This panel closes the lower front of a robot's turret, where a motor and its toothed belt sit behind it, and a fitter takes it off for service. Counting from the deck's top and the middle plane, two upright steel strips behind it have M6 threads at ±170 mm, 40 and 270 up; the side covers end at ±190 on the same strips, and above, the robot's boom dips to about 305 mm over the deck. The belt's upper pulley stands 14 mm behind the strips' front faces, and the belt on it reaches 293 mm over the deck. The robot works inside a fence, whose gate switch takes the torque off all drives. The panel keeps out dust and hands and carries no load, and 120 are needed a year.

Nothing loads this panel, so its face can be a flat sheet. I take 2 mm DC01, laser-cut and powder-coated; the two strips behind it keep it straight, so it needs no bent edges.

It is 379 mm wide, which leaves 0.5 mm to the side cover at each edge. Its height is 298 mm: it covers the upper screws at 270 by 28 mm, and stays 7 under the boom at its lowest. A panel taller than 305 would be struck there.

A flat panel alone would keep neither hands nor falling dust off the belt: at 290 mm its edge would lie 3 mm under the belt's top, at 293, and a mere lip over the belt would leave it open from both sides. So the panel carries a guard on its back, a roof and two cheeks bent from one 2 mm sheet, stitch-welded along the cheeks before the powder coat. The roof's underside, at 296, lies 3 mm over the belt. The cheeks stand 136 mm apart inside and run from 5 mm over the deck up to the roof. They end 3 mm short of the plate that carries the upper pulley's bearing and, below 150 mm, 3 mm short of the motor's plate. A hand that comes over the panel's edge meets the guard and not the belt.

Two openings stay. Behind the roof, over the bearing's plate, is a slot 12 to 22 mm high, which lets a finger through. And the gap that the boom needs is open above the panel, with the boom moving in it. The fence must keep people from both, with its gate switch working whenever the robot has power, and the isolator is locked off before anyone reaches over the panel or takes it off. Dust that has fallen in must be vacuumed off the belt and its pulleys whenever the panel is off for service.

Four holes of 8 mm take M6 button screws. The play of 1 mm all round lets the panel be centred between two side covers that are themselves bent sheet, with their own tolerances. At the lowest that this play allows, the roof still clears the belt by 2 mm. With the screws out the panel draws straight off forward, and after 52 mm its guard is clear of the pulleys.

The model, in CadQuery:

```python
"""Front cover."""

import cadquery as cq


def grid(xs, ys):
    return [(x, y) for x in xs for y in ys]


def pair(half, middle=0):
    return middle - half, middle + half


COVER_T = 2
SLOT = 190
COVER_GAP = 0.5
FRONT_COVER_H = 298
STRIP_EDGE = 20
FRONT_SCREWS = (40, 270)
BELT_GUARD_HALF, BELT_GUARD_R, BELT_GUARD_FOOT = 70, 2, 5  # half width outside, inner bend radius, and gap over the deck
BELT_GUARD_TO, BELT_GUARD_STEP = 68, (150, 56)  # how far back it reaches from the panel's front; under the step's height only so far, clear of the motor's plate


def guard_block(inset):
    """The belt guard's outline, drawn in by inset at the roof and cheeks, with its upper corners rounded."""
    return (
        cq.Workplane("XY", origin=(0, BELT_GUARD_FOOT, COVER_T))
        .box(
            2 * (BELT_GUARD_HALF - inset),
            FRONT_COVER_H - inset - BELT_GUARD_FOOT,
            BELT_GUARD_TO - COVER_T,
            centered=(True, False, False),
        )
        .edges("|Z and >Y")
        .fillet(BELT_GUARD_R + COVER_T - inset)
    )


cover = (
    cq.Workplane("XY")
    .box(2 * (SLOT - COVER_GAP), FRONT_COVER_H, COVER_T, centered=(True, False, False))
    .faces(">Z")
    .workplane(origin=(0, 0, COVER_T))
    .pushPoints(grid(pair(SLOT - STRIP_EDGE), FRONT_SCREWS))
    .hole(8)
)

# the belt's guard, welded on: a roof and two cheeks
guard = guard_block(0).cut(guard_block(COVER_T))
step = cq.Workplane("XY", origin=(0, 0, BELT_GUARD_STEP[1])).box(
    2 * BELT_GUARD_HALF,
    BELT_GUARD_STEP[0],
    BELT_GUARD_TO - BELT_GUARD_STEP[1],
    centered=(True, False, False),
)

result = cover.union(guard.cut(step))
```
